Grip decides a sumo bout, and this is the part that grips: each of six carries about 5 N on a smooth indoor ring and should push with 7.5 N, with stall torque of 0.86 N m now and then. It is fixed on a nylon rim 38 mm long that tapers from 35.2 mm across at its outer end to 34.4 mm at its inner end, with the axle 27 mm above the floor and the next axle 56 mm away. The robot also turns by skidding, which drags the tread sideways; plan for 1,800 a year.

Pushing 7.5 N under a 5 N load takes a grip coefficient of 1.5, so the tread must be soft and lie flat on the ring. I mould it in foam rubber, 54 mm across to suit the axle height, and as wide as the rim, 38 mm. Neighbouring tyres then clear each other by 2 mm.

The wall is over 9 mm thick, which lets the foam settle onto the ring. The bore follows the rim's taper with a 0.04 mm gap for glue.

At stall the joint carries 0.86 / 0.0174 = 49 N over about 4,150 mm², or 0.012 MPa, so a plain glued ring is enough and needs no keys.

The outer edges are rounded to 2 mm, so a square edge does not catch and tear as the robot skids round. The grip itself has to be tested on a ring.

The model, in CadQuery:

```python
"""Tyre."""

from math import radians, tan
import cadquery as cq

TYRE_D, TYRE_W, TYRE_EDGE_R = 54, 38, 2
RIM_D = 35.2
RIM_DRAFT = 0.6
GLUE = 0.04


def rim_radius(z):
    return RIM_D / 2 - (TYRE_W - z) * tan(radians(RIM_DRAFT))


tyre = (
    cq.Workplane("XZ")
    .moveTo(rim_radius(0) + GLUE, 0)
    .lineTo(TYRE_D / 2 - TYRE_EDGE_R, 0)
    .tangentArcPoint((TYRE_D / 2, TYRE_EDGE_R), relative=False)
    .lineTo(TYRE_D / 2, TYRE_W - TYRE_EDGE_R)
    .tangentArcPoint((TYRE_D / 2 - TYRE_EDGE_R, TYRE_W), relative=False)
    .lineTo(RIM_D / 2 + GLUE, TYRE_W)
    .close()
    .revolve(360, (0, 0, 0), (0, 1, 0))
)

result = tyre
```
